One M6 screw, from below, holds a camera of up to 1 kg under a survey drone. It needs something solid to screw into, because the plate that carries it is laminate only 2 mm thick.

Take the M6 axis as origin, y aft. The plate lies below your part, with a 12 mm hole round the M6 axis. It has 3.4 mm holes at y -24 and y 24 on the centre line, and its M3 screws, 8 mm long, come up through them. A second plate hangs 15.5 mm above the first. Cable sockets stand on the lower plate from y 24 aft, and leave 12 mm free to each side of the centre line.

Cameras are changed often. Landings reach 3 g, so allow 30 N. 100 a year, outdoors.

What is wanted is a durable M6 thread and a way to spread its pull over a thin plate. A thread in 6061-T6 carries the load easily, but it wears with frequent changes, and a worn one can let the camera fall. So a thread cut straight into the aluminium would miss the durable thread. The M6 hole is drilled 6.3 mm and tapped for a stainless wire thread insert, M6 and 6 mm long. The insert's tang is broken off, so that the camera's screw can pass. Two screws free the bar if it ever has to be replaced.

The bar is 6 mm thick, so the M6 thread is as long as its diameter. The M3 screws have 8 - 2 = 6 mm above the plate and end flush with the top. The upper plate stays 9.5 mm away.

It is 66 mm long, which leaves 9 mm beyond each M3 screw, and 19 mm wide, which clears the nearer socket by 2.5 mm. It lies on top of the plate, so the camera's weight presses it down along its length and the M3 screws only keep it in place.

Bending is small. With 30 N between supports 48 mm apart, the moment is 360 N mm, and the section through the M6 hole sees about 5 MPa. The corners are rounded to 3 mm.

The part in build123d (millimetres):

```python
"""Gimbal shoe. Takes a gimbal's M6 screw from below.

The origin is on the underside, 20 mm aft of the M6 axis, which is at y = -20 here; y runs aft.
"""

from build123d import *

SHOE, SHOE_Y, SHOE_SCREWS = (19, 66, 6), -20, [(0, -44), (0, 4)]
SUB = Mode.SUBTRACT


def posts(points, d, z0, z1, mode=Mode.ADD):
    """Upright bosses, or holes."""
    add([Solid.make_cylinder(d / 2, abs(z1 - z0), Plane((x, y, min(z0, z1)))) for x, y in points], mode=mode)


def outline(points, plane=Plane.XY, radius=0):
    """A polygon on a plane. A point's third value, or else radius, rounds its corner; a negative one chamfers it."""
    with BuildSketch(plane) as sketch:
        with BuildLine():
            Polyline([p[:2] for p in points], close=True)
        make_face()
        for p in points:
            if r := p[2] if len(p) > 2 else radius:
                (fillet if r > 0 else chamfer)(sketch.vertices().sort_by_distance((*p[:2], 0))[0], abs(r))
    return sketch.sketch


def slab(points, z0, z1, mode=Mode.ADD, radius=0, plane=Plane.XY):
    extrude(outline(points, plane.offset(z0), radius), z1 - z0, dir=plane.z_dir, mode=mode)


def rectangle(x, y, w, h):
    return [(x - w / 2, y - h / 2), (x + w / 2, y - h / 2), (x + w / 2, y + h / 2), (x - w / 2, y + h / 2)]


with BuildPart() as p:
    slab(rectangle(0, SHOE_Y, *SHOE[:2]), 0, SHOE[2], radius=3)
    posts(SHOE_SCREWS, 3, 0, SHOE[2], SUB)
    posts([(0, SHOE_Y)], 6.3, 0, SHOE[2], SUB)  # drill size; tapped for a stainless wire thread insert, M6 x 6 long

result = p.part
```
